- Leads three motor wires from a drone's pod up into the motor and closes the notch they pass through.
- Datum: motor axis, heights from the underside of the motor's base.
- Base: 79 mm diameter, 8 mm thick. Its notch is 14 mm wide, open at the rim, with a round inner end centred 33 mm from the axis.
- Pod wall: 3 mm thick, directly under the base, with a 12 mm hole at the same 33 mm. Nothing may stand out below it.
- Spinning bell: 88 mm diameter, lower rim 9 mm up.
- Wires: three, 3.6 mm each, set in sealant.
- The part is glued to the base; spray comes from all sides.
- 400 a year, eight per aircraft.

What matters is a smooth, sealed way for three wires past sharp metal edges. Nylon insulates as well, and sintered PA12 gives the duct, plug and lip in one piece without tooling.

The body is 13.7 mm wide, so it slides into the 14 mm notch from the rim, and it fills the base's full 8 mm thickness. Below, an 11.5 mm sleeve, 3 mm long, lines the pod's hole and ends flush with its inner face.

Three 3.6 mm wires lying together need a circle of 7.8 mm. The bore is 9 mm, which leaves room for sealant round them.

At the rim a 2 mm lip rises to 13 mm. It stands 1 mm outside the spinning bell and overlaps its lower edge by 4 mm, so spray that comes square at the notch has no straight path to the wires. Spray from more than about 19° to either side still passes the lip's ends and strikes the outermost wire, through the 1 mm gap under the bell, and some water runs down between lip and bell; only the sealant in the bore then keeps it from running down along the wires.

The model, in build123d:

```python
"""Lead cover. The underside of the motor's base is at z = 20, and the notch opens toward -y."""

from build123d import *

MOTOR_D = 88
BASE_Z0 = 20
BASE_Z1 = 28
LEAD_R = 33
LEAD_NOTCH = 14
LEAD_HOLE = 9
LEAD_SLEEVE = 12
DRUM_WALL = 3
PRINT_GAP = 0.3
Z = Vector(0, 0, 1)
ON_BASE = (Align.CENTER, Align.CENTER, Align.MIN)


def outline(points, radius=0, inset=0, plane=Plane.XY):
    """A closed polygon as a sketch, drawn in by inset, with rounded corners."""
    with BuildSketch(plane) as sketch:
        Polygon(*points, align=None)
        if inset:
            offset(amount=-inset, kind=Kind.INTERSECTION)
        if radius:
            fillet(sketch.vertices(), radius)
    return sketch.sketch


def prism(points, z0, z1, radius=0, inset=0, mode=Mode.ADD):
    return extrude(outline(points, radius, inset, Plane.XY.offset(z0)), z1 - z0, dir=Z, mode=mode)


def block(x0, x1, y0, y1, z0, z1, radius=0, mode=Mode.ADD):
    return prism([(x0, y0), (x1, y0), (x1, y1), (x0, y1)], z0, z1, radius, mode=mode)


def pegs(starts, along, d, length, mode=Mode.ADD):
    with Locations(*[Plane(start, z_dir=along) for start in starts]):
        Cylinder(d / 2, length, align=ON_BASE, mode=mode)


def holes(starts, along, d, depth):
    pegs(starts, along, d, depth, Mode.SUBTRACT)


width, inner, outer, top = LEAD_NOTCH - PRINT_GAP, MOTOR_D / 2 + 1, MOTOR_D / 2 + 3, 33
with BuildPart() as cover:
    pegs([(0, -LEAD_R, BASE_Z0)], Z, width, BASE_Z1 - BASE_Z0)
    block(-width / 2, width / 2, -outer, -LEAD_R, BASE_Z0, BASE_Z1)
    block(-width / 2 - 1.5, width / 2 + 1.5, -outer, -inner, BASE_Z0, top, 0.8)
    pegs([(0, -LEAD_R, BASE_Z0)], -Z, LEAD_SLEEVE - 0.5, DRUM_WALL)
    holes([(0, -LEAD_R, BASE_Z1)], -Z, LEAD_HOLE, BASE_Z1)

result = cover.part
```
